A small camera hangs under the nose of a toy quadcopter and is tilted by finger from level to straight down. Design the front half of its housing, which holds the camera and carries the pivots. We need 200,000 a year.

Datum: the tilt axis, at the middle of the housing. The camera module is 7.5 mm square and 3 thick, with a lens 4.6 across and 1.4 long in front, and goes in from behind. On each side a bearing of 2.8 mm bore runs from 8.6 to 9.9 mm off the middle. Each is split level with the axis, and its halves close on the pivot from above and below. An O-ring, 2.5 bore and 1 mm cord, must be squeezed by 20 % against each bearing's inner face to hold the angle, at about 10 mN·m in all.

The rear half meets this one in the plane of the axis, with four 1.4 mm pegs, 2.4 long, at ±5.3 across and ±3.2 up. A frame 13.2 x 10, with an opening of 11 x 7.8, is glued round the face. Fixed stops meet the housing 5 mm above the axis when level, and 5.1 mm behind it when it looks down.

The two stops settle the height: 10 mm, so the top side meets one stop when level. Looking straight down, the underside is still 0.1 mm short of the other, and the tilt ends 2 to 3° further on, which does no harm. The width is 13.2 mm to match the frame, and the face lies 4.2 mm ahead of the axis.

I mould it in black ABS, and the mould parts through the axis, so the trunnions are formed half in each side and need no slides. They are 2.6 mm across and end 9.7 mm from the middle. A 4.4 mm shoulder stops at 7.8 mm, which leaves 0.8 mm for the 1 mm ring: the 20 % squeeze.

The camera sits in a 7.6 mm square pocket behind a front wall of 1.1 mm and a 0.3 mm step, 1.4 mm in all, and the lens looks through a 4.8 mm hole. Four blind holes of 1.5 mm take the rear half's pegs. A raised step, 0.3 mm high on the face, centres the frame while its glue sets.

CAD program (FreeCAD, mm):

```python
"""Camera front. It looks along +z, with the tilt axis on x and its top toward +y."""

import math

import FreeCAD as App
import Part
from FreeCAD import Vector

DRAFT = 1.0
WALL = 1.1
PLAY = 0.2
LEAD_IN = 0.3
SIDES = (1, -1)
PEG_D = 1.4
CAMERA_W, CAMERA_H, CAMERA_FACE = 13.2, 10, 4.2  # the face lies ahead of the tilt axis
CAMERA_PEGS = (5.3, 3.2)
TRUNNION_D, SHOULDER_D = 2.6, 4.4
SADDLE_X = (8.6, 10, 11.1)  # off the middle: the bearing's inner face, the cheek that closes its outer end, the cheek's outside
RING_GAP = 0.8
MODULE_W = 7.5
LENS_D = 4.6


def rectangle(w, h, z, r=0):
    """A centred rectangular wire at height z, with corners of radius r."""
    x, y = w / 2 - r, h / 2 - r
    corners = [Vector(x, y, z), Vector(-x, y, z), Vector(-x, -y, z), Vector(x, -y, z)]
    if r == 0:
        return Part.makePolygon(corners + corners[:1])
    arcs = [Part.makeCircle(r, c, Vector(0, 0, 1), 90 * i, 90 * i + 90) for i, c in enumerate(corners)]
    edges = []
    for i, arc in enumerate(arcs):
        following = arcs[(i + 1) % 4]
        edges += [arc, Part.makeLine(arc.Vertexes[-1].Point, following.Vertexes[0].Point)]
    return Part.Wire(edges)


def tapered(w, h, z_from, z_to, angle, r=0):
    """A centred block of true size at z_from, narrower toward z_to."""
    inset = abs(z_to - z_from) * math.tan(math.radians(angle))
    top_r = r - inset if r else 0
    return Part.makeLoft([rectangle(w, h, z_from, r), rectangle(w - 2 * inset, h - 2 * inset, z_to, top_r)], True, True)


def bore(x, y, d, z_mouth, z_end, lead_in=LEAD_IN):
    """A plain hole with a lead-in at its mouth."""
    way, r = (1 if z_end > z_mouth else -1), d / 2
    axis = Vector(0, 0, way)
    mouth = Part.makeCone(r + lead_in, r, lead_in, Vector(x, y, z_mouth), axis)
    hole = Part.makeCylinder(r, abs(z_end - z_mouth) - lead_in, Vector(x, y, z_mouth + way * lead_in), axis)
    return mouth.fuse(hole)


def trunnion(side):
    shoulder, tip, r = SADDLE_X[0] - RING_GAP, SADDLE_X[1] - 0.3, TRUNNION_D / 2
    root = CAMERA_W / 2 - 0.3
    axis = Vector(side, 0, 0)
    return Part.makeCylinder(SHOULDER_D / 2, shoulder - root, axis * root, axis).multiFuse([
        Part.makeCylinder(r, tip - 0.15 - shoulder, axis * shoulder, axis),
        Part.makeCone(r, r - 0.15, 0.15, axis * (tip - 0.15), axis),
    ])


def camera_pegs():
    return [(a * CAMERA_PEGS[0], b * CAMERA_PEGS[1]) for a in SIDES for b in SIDES]


front = tapered(CAMERA_W, CAMERA_H, 0, CAMERA_FACE, 0.6, 0.4)
# centres the frame
front = front.fuse(tapered(CAMERA_W - 2 * WALL - PLAY, CAMERA_H - 2 * WALL - PLAY, CAMERA_FACE, CAMERA_FACE + 0.3, 20))
# trunnions
front = front.multiFuse([trunnion(side) for side in SIDES]).removeSplitter()
front = front.cut(Part.makeBox(CAMERA_W + 0.2, 2 * CAMERA_H, CAMERA_H, Vector(-CAMERA_W / 2 - 0.1, -CAMERA_H, -CAMERA_H)))  # room for the back
half = MODULE_W / 2 + 0.05
pocket_top = CAMERA_FACE - WALL
mouth_half = half + (pocket_top + 1) * math.tan(math.radians(DRAFT))  # of true size at the pocket's floor
front = front.cut(tapered(2 * mouth_half, 2 * mouth_half, -1, pocket_top, DRAFT))
front = front.cut(bore(0, 0, LENS_D + PLAY, CAMERA_FACE + 0.3, 0))
for x, y in camera_pegs():
    front = front.cut(bore(x, y, PEG_D + 0.1, 0, CAMERA_FACE - WALL, 0.15))

result = front.removeSplitter()
Part.show(result)
```
